Three rollers squeeze the soft tube of a peristaltic pump against a curved track. Dimensions start from the rotor axis.

1. The roller's own axis is at a radius of 15 mm; the track's radius is 25.6 mm. The tube between them must be pressed to 2.6 mm.
2. The largest tube has a 7.9 mm bore and a 1.6 mm wall, and must be closed over its full width without being cut.
3. The rotor shaft is 13.4 mm across beside the roller.
4. Two plates, 18.5 mm apart, enclose it endways.
5. It turns on a fixed pin in two ball bearings, 5 × 11 × 5. The pin has a 6.5 mm collar between them.
6. The load is up to 120 N, and the rotor runs at up to 350 rpm.

Make 6,000 a year, three for each pump; they get wet if a tube splits.

The diameter follows from the squeeze: 25.6 − 15 − 2.6 leaves a radius of 8 mm, so the roller is 16 mm across. It passes the shaft with 0.3 mm to spare.

The length follows from the tube. Flattened, the largest is about π × 7.9 / 2 + 2 × 1.6 = 15.6 mm wide. At 17.5 mm, with 0.5 mm chamfers that spare the tube, the roller has 16.5 mm of full diameter, and still clears the plates.

I turn it from 303 stainless bar, which stays smooth when wet. A 9 mm hole runs through and clears the pin's collar. Each end is bored 5 mm deep to 10.99 mm for a bearing. The outer ring turns under the load and would creep in a loose seat, so it is pressed in by 0.01 mm. Over the bearings 2.5 mm of wall remains.

The model, in OpenSCAD:

```openscad
// Roller, drawn about its own axis, which lies 15 mm from the rotor axis; z = 0 is one end.

$fn = 96;

ROLLER_D = 16;
ROLLER_L = 17.5;
ROLLER_BORE = 9;
N7 = 0.01;
SMALL_BEARING = [5, 11, 5];
CHAMFER = 0.5;
eps = 0.01;

seat = SMALL_BEARING[1];
deep = SMALL_BEARING[2];

module roller() {
    difference() {
        rotate_extrude()
            polygon([
                [0, 0],
                [ROLLER_D / 2 - CHAMFER, 0],
                [ROLLER_D / 2, CHAMFER],
                [ROLLER_D / 2, ROLLER_L - CHAMFER],
                [ROLLER_D / 2 - CHAMFER, ROLLER_L],
                [0, ROLLER_L]
            ]);
        translate([0, 0, -eps])
            cylinder(d = ROLLER_BORE, h = ROLLER_L + 2 * eps);
        translate([0, 0, -eps])
            cylinder(d = seat - N7, h = deep + eps);
        translate([0, 0, ROLLER_L - deep])
            cylinder(d = seat - N7, h = deep + eps);
    }
}

roller();
```
